This link joins the roll and bend axes of a robot arm that carries a payload of 165 kg. Datum: wrist centre, y backward along roll, x left along bend.

- Roll reducer face at y = 280: 120 pilot bore 6 deep, eight M12 on 156 from 22.5° off x, 12 mm pin at x = −78.
- Bend reducer face at x = −62: 132 pilot bore 6 deep, M10 threads on 158 at 45°, 90° and 135° either side of y, pin hole 12 at y = −79. Its back is closed.
- Tilt bearing 75 × 105 × 16 around x = 76 to 92; seal lip on 80 at x = 64 to 74.
- Cross-shaft bearings 30 × 55 × 13 inside, at x = 52 and 79.
- Retainer plate 80 across on the end at x = 92, over these and the tilt bearing: three M4 on 65, at 60°, 180° and 300° from y.
- Drive bearings 40 × 62 × 12 inside, at y = 78 and 150.
- Greased mitre gears sweep 57 from the x axis. Their screws are reached from the front along y, and from above at y = 68.

Tilting parts pass 46 from the y axis at y = 175. Load: 883 N m about either axis, payload 545 ahead. 200 a year.

The part is two crossed hollow barrels with bearing seats inside, so I cast it in ductile iron with sand cores and mill only the seats and faces.

The barrel along x is 136 across. Bored to 118, it clears the mitre gears by 2 and keeps a 9 mm wall. The neck is 84 across where the tilting parts pass, which leaves 4 mm.

The neck's weakest section is at y = 171, 84 outside and 66 inside. The payload puts 1,619 N × 0.716 m = 1.16 kN m on it, and the wrist's own parts ahead of it, some 70 kg at 0.24 m, add about 0.17. That makes 1.33 kN m, or about 37 MPa, which is low for ductile iron.

Flanges 22 and 16 thick take the reducer screws from behind, and their backs are faced for the heads. The bend flange's six holes leave the neck's side free, and the pin stands opposite. As that reducer is closed behind, its pin is pressed into a blind hole here, 10 deep.

Two M12 × 1.5 holes give access to the gear screws. Taper plugs then close them and serve for grease.

The model, in FreeCAD:

```python
"""Wrist body."""

import math
import FreeCAD as App
import Part
from FreeCAD import Vector

UPPER_ARM = 1225
STOCK = 3  # on cast faces that are machined
FIT = 0.04  # comes off the diameter of a spigot
PLAY = 0.09  # more where a spigot, or the seat of a bought unit, is milled round
CLOSE = 0.02  # all the play of a bearing's outer ring in its seat
BEARING_PRESS = 0.01
DOWEL, DOWEL_OUT = (12, 30), 12  # the roll reducer's diamond pin; how far a pin stands out of the part that it is pressed in
SHORT_SHANK = 10  # of the diamond pin that stands in a blind hole of the wrist body's flange
FLUSH_PLUG, FLUSH_PITCH = (12, 10), 1.5  # DIN 906: it tightens on its thread's taper of 1 in 16, which is drawn straight
LEAD = 1  # lead-in chamfer of a seat
PITCH = {4: 0.7}
CLEAR = {10: 11, 12: 13.5}
TAP_DRILL = {4: 3.3}
WAYS = {"+X": (1, 0, 0), "-X": (-1, 0, 0), "+Y": (0, 1, 0), "-Y": (0, -1, 0), "+Z": (0, 0, 1)}


def on(way, x=0, y=0, z=0):
    """The placement at x, y, z whose z axis looks that way."""
    x_dir = Vector(0, 1, 0) if "X" in way else Vector(1, 0, 0)
    z_dir = Vector(*WAYS[way])
    return App.Placement(Vector(x, y, z), App.Rotation(x_dir, z_dir.cross(x_dir), z_dir, "ZXY"))


def shifted(at, u=0, v=0, w=0):
    """A placement moved along its own axes."""
    return at * App.Placement(Vector(u, v, w), App.Rotation())


def polar(radius, angle):
    return radius * math.cos(math.radians(angle)), radius * math.sin(math.radians(angle))


def ring(count, circle, start=None):
    """Places on a bolt circle, half a step off the axes unless a start is given."""
    return [polar(circle / 2, (180 / count if start is None else start) + 360 * k / count) for k in range(count)]


def outline(points):
    """A face in the XZ plane through (u, v) corners; (u, v, radius) rounds that corner."""
    places = [Vector(p[0], 0, p[1]) for p in points]
    count = len(points)
    corners = []
    for k, p in enumerate(points):
        corner = places[k]
        if len(p) == 2:
            corners.append((corner,))
            continue
        radius = p[2]
        before = (places[k - 1] - corner).normalize()
        after = (places[(k + 1) % count] - corner).normalize()
        middle = (before + after).normalize()
        half = before.getAngle(after) / 2
        reach = radius / math.tan(half)
        corners.append((corner + before * reach, corner + middle * (radius / math.sin(half) - radius), corner + after * reach))
    edges = []
    for k, corner in enumerate(corners):
        if len(corner) == 3:
            edges.append(Part.Arc(*corner).toShape())
        edges.append(Part.LineSegment(corner[-1], corners[(k + 1) % count][0]).toShape())
    return Part.Face(Part.Wire(edges))


def spun(profile, at):
    """(radius, height) corners revolved about the placement's z."""
    solid = outline(profile).revolve(Vector(0, 0, 0), Vector(0, 0, 1), 360)
    solid.Placement = at
    return solid


def sleeve(bore, d, z0, z1):
    return [(bore / 2, z0), (d / 2, z0), (d / 2, z1), (bore / 2, z1)]


def bore(at, d, high, lead=0):
    r = d / 2
    mouth = [(r, high - lead), (r + lead, high)] if lead else [(r, high)]
    return spun([(0, 0), (r, 0), *mouth, (0, high)], at)


def boss(at, d, high, outer, lead=0):
    """outer: cleared to there"""
    r = d / 2
    tip = [(r - lead, high), (r, high - lead)] if lead else [(r, high)]
    return spun([(r, 0), (outer / 2, 0), (outer / 2, high), *tip], at)


def back(at, d, outer, high):
    """The far side of a flange, faced from d outward by a disc cutter."""
    return spun(sleeve(d, outer, -high, 0), at)


def holes(at, spots, d, deep):
    r = d / 2
    return [spun([(0, -deep), (r, -deep), (r, 0), (0, 0)], shifted(at, u, v)) for u, v in spots]


def threaded(at, spots, d, deep, drill, pitch):
    r, core, floor = d / 2, drill / 2, -deep - 2 * pitch
    profile = [(0, floor), (core, floor), (core, -deep), (r, -deep), (r, 0), (0, 0)]
    return [spun(profile, shifted(at, u, v)) for u, v in spots]


def clearance(at, spots, size, deep):
    return holes(at, spots, CLEAR[size], deep)


def tapped(at, spots, size, deep):
    return threaded(at, spots, size, deep, TAP_DRILL[size], PITCH[size])


def flush_port(at, deep):
    """The fine thread that takes a taper plug."""
    return threaded(at, [(0, 0)], FLUSH_PLUG[0], deep, FLUSH_PLUG[0] - FLUSH_PITCH, FLUSH_PITCH)


def dowelled(at, spots, deep=DOWEL_OUT + 2):
    return holes(at, spots, DOWEL[0], deep)


def zero_mark(at):
    """Two of these dots, one on each side of a joint, stand in line at its zero"""
    return holes(shifted(at, w=1), [(0, 0)], 4, 4)


ROLL_PILOT, ROLL_CARRIER_BOLTS = 120, (8, 156, 12)
BEND_PILOT, BEND_CARRIER_BOLTS = 132, (8, 158, 10)
PILOT_HIGH = 5
ROLL_CARRIER_RING = ring(*ROLL_CARRIER_BOLTS[:2])
BEND_CARRIER_RING = [p for p in ring(*BEND_CARRIER_BOLTS[:2], start=0) if abs(p[1]) > 1]  # none behind the wrist's neck, and a dowel opposite


def carrier_dowel(carrier_bolts):
    """It stands on the bolt circle, between two screws."""
    return [polar(carrier_bolts[1] / 2, 180)]


def pilot(at, d, outer):
    """The face and spigot that take a reducer's carrier."""
    return [bore(shifted(at, w=PILOT_HIGH), d + 16, STOCK + 1), boss(at, d - FIT - PLAY, PILOT_HIGH, outer, LEAD)]


MIDDLE_BEARING = (40, 62, 12)
ROLL_FACE = -945
WRIST_BACK, WRIST_FLANGE, BEND_FACE, BEND_FLANGE = UPPER_ARM + ROLL_FACE, 22, -62, 16
NECK_BEARINGS = (78, 150)
CROSS_BEARINGS = (52, 79)
RETAINER_RING = ring(3, 65)
CROSS_BEARING, TILT_BEARING, TILT_SEAL = (30, 55, 13), (75, 105, 16), (80, 100, 10)  # 6006 and 6915
TRUNNION_END = 92
NOSE_R = 68
TILT_BEARING_X = TRUNNION_END - TILT_BEARING[2]  # the retainer holds its inner ring to the shoulder, and its outer ring floats in the seat
NECK = [(0, 0), (42, 0), (42, 176, 20), (61, 218, 24), (62, WRIST_BACK - WRIST_FLANGE - STOCK), (98, WRIST_BACK - WRIST_FLANGE - STOCK, 4),
        (98, WRIST_BACK + STOCK), (64, WRIST_BACK + STOCK), (64, WRIST_BACK + PILOT_HIGH + STOCK), (0, WRIST_BACK + PILOT_HIGH + STOCK)]
NECK_ROOM = [(0, 0), (28.5, 0), (28.5, 165), (33, 170), (33, 190, 10), (50, 222, 16), (50, WRIST_BACK + 10), (0, WRIST_BACK + 10)]  # cored
NOSE = [(0, BEND_FACE - PILOT_HIGH - STOCK), (70, BEND_FACE - PILOT_HIGH - STOCK), (70, BEND_FACE - STOCK), (94, BEND_FACE - STOCK), (94, BEND_FACE + BEND_FLANGE + 2, 4),
        (NOSE_R, BEND_FACE + BEND_FLANGE + 2), (NOSE_R, 56, 18), (43, 56), (43, TRUNNION_END + STOCK), (0, TRUNNION_END + STOCK)]
NOSE_ROOM = [(0, BEND_FACE - 10), (57, BEND_FACE - 10), (57, 46, 8), (24, 46), (24, TRUNNION_END + 5), (0, TRUNNION_END + 5)]  # cored
WRIST_BACK_FACE, WRIST_RIGHT = on("+Y", 0, WRIST_BACK), on("-X", BEND_FACE)
MITRE_SCREW_AT = 68
WRIST_PLUGS = [(on("-Y", 0, -NOSE_R), 10), (on("+Z", 0, MITRE_SCREW_AT, 42), 14.5)]


def cross_seat(y):
    """The seat of a cross shaft's two bearings, and the holes for their retainer."""
    return [bore(on("+X", CROSS_BEARINGS[0], y), CROSS_BEARING[1] + CLOSE, TRUNNION_END - CROSS_BEARINGS[0], LEAD), bore(on("+X", 40, y), 52, 12),
            *tapped(on("+X", TRUNNION_END, y), RETAINER_RING, 4, 8)]


WRIST_CUTS = [
    *pilot(WRIST_BACK_FACE, ROLL_PILOT, 212),
    bore(on("+Y", 0, NECK_BEARINGS[0]), MIDDLE_BEARING[1] + CLOSE, 90),
    back(shifted(WRIST_BACK_FACE, w=-WRIST_FLANGE), 130, 198, STOCK + 2),
    *clearance(WRIST_BACK_FACE, ROLL_CARRIER_RING, ROLL_CARRIER_BOLTS[2], WRIST_FLANGE),
    *dowelled(WRIST_BACK_FACE, carrier_dowel(ROLL_CARRIER_BOLTS)),
    *pilot(WRIST_RIGHT, BEND_PILOT, 204),
    bore(on("-X", 22), 118, 22 - BEND_FACE + PILOT_HIGH),  # clears the bend mitre by 2
    back(shifted(WRIST_RIGHT, w=-BEND_FLANGE), 2 * NOSE_R + 1, 190, 3),
    *clearance(WRIST_RIGHT, BEND_CARRIER_RING, BEND_CARRIER_BOLTS[2], BEND_FLANGE),
    *dowelled(WRIST_RIGHT, carrier_dowel(BEND_CARRIER_BOLTS), SHORT_SHANK),
    bore(on("+X", TRUNNION_END), 100, STOCK + 1),
    boss(on("+X", TILT_BEARING_X), TILT_BEARING[0] + BEARING_PRESS, TRUNNION_END - TILT_BEARING_X, 122, LEAD),
    boss(on("+X", 57), TILT_SEAL[0], TILT_BEARING_X - 57, 122, LEAD),
    *cross_seat(0),
    *[port for face, deep in WRIST_PLUGS for port in flush_port(face, deep)],
    *zero_mark(on("+Z", 0, WRIST_BACK - 9, 98)),
    *zero_mark(on("+Z", 34, 0, NOSE_R)),
]


def wrist_skin():
    return spun(NOSE, on("+X")).fuse(spun(NECK, on("+Y"))).removeSplitter()


def wrist_room():
    return spun(NOSE_ROOM, on("+X")).fuse(spun(NECK_ROOM, on("+Y"))).removeSplitter()


body = wrist_skin().cut(wrist_room()).removeSplitter()
body = body.cut(WRIST_CUTS).removeSplitter()

result = body
Part.show(result)
```
